A chocolate enrober stands on a square table of four legs and four top rails. This part is the rail that joins the two end rails, on either side.
- The table measures 650 mm outside, both ways.
- The end rails are 40 mm square. Their ends are cut at 45 degrees, with the long side outward.
- A leg 40 mm square ends under each corner, flush with the outside, so leg centres are 610 mm apart.
- The top lies level with the end rails, and the housing's floor rests on it.
- On the operator's side a drip lip 644 mm long joins the outer face, its underside 5 mm below the top.
- Load: half of about 120 kg of housing, drives and chocolate, and 400 N from a person who leans on it, taken as 1,000 N spread along the rail.
- The table is hosed down, and no end may hold water or chocolate.
- 80 a year, without dies.

The rail closes a square frame, carries 1,000 N and must leave no open end. I saw it from 40 mm square tube in stainless 304, which stands the washing and welds to its neighbours. At 40 mm its faces run flush with legs and end rails.

Both ends are mitred at 45 degrees, 650 mm on the long side and 570 mm on the short one. Each mitre meets that of an end rail, so the weld closes both tubes at once and no caps are needed.

The wall is 1.5 mm. That gives a section modulus of 2,750 mm³, and between leg centres the stress is 1,000 × 610 / 8 / 2,750 = 28 MPa, against a yield of about 210 MPa. The rail has no holes, so either one fits either side, and the drip lip is welded to the plain outer face.

The part in FreeCAD (millimetres):

```python
"""Side rail, drawn standing on end: z runs along it from one mitre's tip, and its long outer face looks toward -x."""

import FreeCAD as App
import Part
from FreeCAD import Vector

TUBE, TUBE_WALL = 40, 1.5
SIDE = 650


def oblong(a0, a1, b0, b1, r, length):
    bar = Part.makeBox(a1 - a0, b1 - b0, length, Vector(a0, b0, 0))
    return bar.makeFillet(r, [e for e in bar.Edges if e.BoundBox.ZLength > length / 2])


def square_tube(size, length):
    outer = oblong(-size / 2, size / 2, -size / 2, size / 2, 2 * TUBE_WALL, length)
    inner = size / 2 - TUBE_WALL
    return outer.cut(oblong(-inner, inner, -inner, inner, TUBE_WALL, length))


size = TUBE
length = SIDE
both = True

tube = square_tube(size, length)
points = [(-size / 2, 0), (size / 2, size), (size / 2, length - size * both), (-size / 2, length)]
profile = Part.makePolygon([Vector(x, -size, z) for x, z in points + points[:1]])
tube = tube.common(Part.Face(profile).extrude(Vector(0, 2 * size, 0)))

result = tube
Part.show(result)
```
